- Carries the drive from a gear wheel to the input of a hollow reducer in a robot's elbow.
- Datum: the reducer's rear input face; distances run backward from it.
- Reducer input: 50 mm outside, 36 mm bore, six M3 threads on a 43 mm circle.
- Gear wheel: 30 mm bore from 182 to 209 mm, with a standard keyway for a 4 mm key. It goes on from behind and must not slide back off. Behind 209 mm it is recessed to 41 mm diameter.
- A separate 20 mm shaft turns inside, right through.
- A fixed bearing starts at 217 mm.
- On assembly it comes from the front, rear end first, and its tube goes through a 48 mm hole in the housing at 178 to 182 mm. What stays in front of that hole may be larger.
- Peak torque 6.2 N m, at up to 2,330 rpm.
- Runs in a closed housing. 60 a year.

Torque hardly matters: 6.2 N m puts about 2 MPa into a 30 x 23 mm tube. The sizes come from what lies inside and outside. The inner shaft needs 20 mm and the wheel's bore is 30, so a 23 mm bore gives 1.5 mm of air all round and a 3.5 mm wall.

The 4 x 16 mm keyway is 2.5 mm deep and leaves 1 mm under it. The key's flank sees 6.2/0.015 = 413 N, about 23 MPa, so that is enough.

At the front a 56 mm flange, 5 mm thick, takes six M3 screws. A rim 3 mm deep fits over the reducer's 50 mm end and centres the tube. A circlip groove at 209 mm keeps the wheel on, inside its recess. The tube ends at 213 mm, short of the bearing.

It is turned from C45 bar and bored through; the keyway is milled.

The model, in CadQuery:

```python
"""Roll tube. Joins the roll wheel to the reducer's wave generator.
z points forward, and the reducer's rear input face lies at z = 137: a place that the brief puts at 209 mm is at z = 137 - 209 = -72."""

import cadquery as cq

LEAD_IN = 0.5
SCREW_CLEARANCE = 3.4
PILOT_PLAY = 0.04  # added to the diameter of the rim's bore
KEYWAY_DEPTH = 2.5  # DIN 6885: depth in shaft
CIRCLIP_GROOVE, CIRCLIP_T = 28.6, 1.5  # DIN 471: groove, thickness
REDUCER_END, REDUCER_END_PCD = 50, 43
ROLL_TUBE_D, ROLL_TUBE_BORE, ROLL_TUBE_FLANGE, ROLL_TUBE_T = 30, 23, 56, 5
KEY_WIDTH, KEY_LENGTH = 4, 16

ROLL_INPUT_X = 137
ROLL_TUBE_REAR = -76
ROLL_GEAR_X = -72
ROLL_KEY_X = ROLL_GEAR_X + 13

tube_r = (ROLL_TUBE_D - 0.02) / 2
bore_r = ROLL_TUBE_BORE / 2
flange_r = ROLL_TUBE_FLANGE / 2
pilot_r = (REDUCER_END + PILOT_PLAY) / 2
flange_rear = ROLL_INPUT_X - ROLL_TUBE_T
front = ROLL_INPUT_X + 3

# The half section of a turned piece: (radius, z); square outer corners are chamfered.
section = [
    (bore_r + LEAD_IN, ROLL_TUBE_REAR),
    (tube_r - LEAD_IN, ROLL_TUBE_REAR),
    (tube_r, ROLL_TUBE_REAR + LEAD_IN),
    (tube_r, flange_rear),
    (flange_r - LEAD_IN, flange_rear),
    (flange_r, flange_rear + LEAD_IN),
    (flange_r, front - LEAD_IN),
    (flange_r - LEAD_IN, front),
    (pilot_r + LEAD_IN, front),
    (pilot_r, front - LEAD_IN),
    (pilot_r, ROLL_INPUT_X),
    (bore_r + LEAD_IN, ROLL_INPUT_X),
    (bore_r, ROLL_INPUT_X - LEAD_IN),
    (bore_r, ROLL_TUBE_REAR + LEAD_IN),
]

# The groove of a circlip whose working face lies at the rear of the roll wheel
groove = (
    cq.Workplane("XY", origin=(0, 0, ROLL_GEAR_X))
    .circle(ROLL_TUBE_D / 2 + 0.5)
    .circle(CIRCLIP_GROOVE / 2)
    .extrude(-(CIRCLIP_T + 0.1))
)

screw_holes = (
    cq.Workplane("XY", origin=(0, 0, ROLL_INPUT_X + 0.01))
    .polarArray(REDUCER_END_PCD / 2, 0, 360, 6)
    .circle(SCREW_CLEARANCE / 2)
    .extrude(-(ROLL_TUBE_T + 0.01))
)

# The keyway about the height ROLL_KEY_X, on the +x side of the shaft
keyway = (
    cq.Workplane("YZ", origin=(ROLL_TUBE_D / 2 - KEYWAY_DEPTH, 0, ROLL_KEY_X))
    .slot2D(KEY_LENGTH, KEY_WIDTH, 90)
    .extrude(KEYWAY_DEPTH + 0.01)
)

result = (
    cq.Workplane("XZ")
    .polyline(section)
    .close()
    .revolve(360, (0, 0, 0), (0, 1, 0))
    .cut(groove)
    .cut(screw_holes)
    .cut(keyway)
)
```
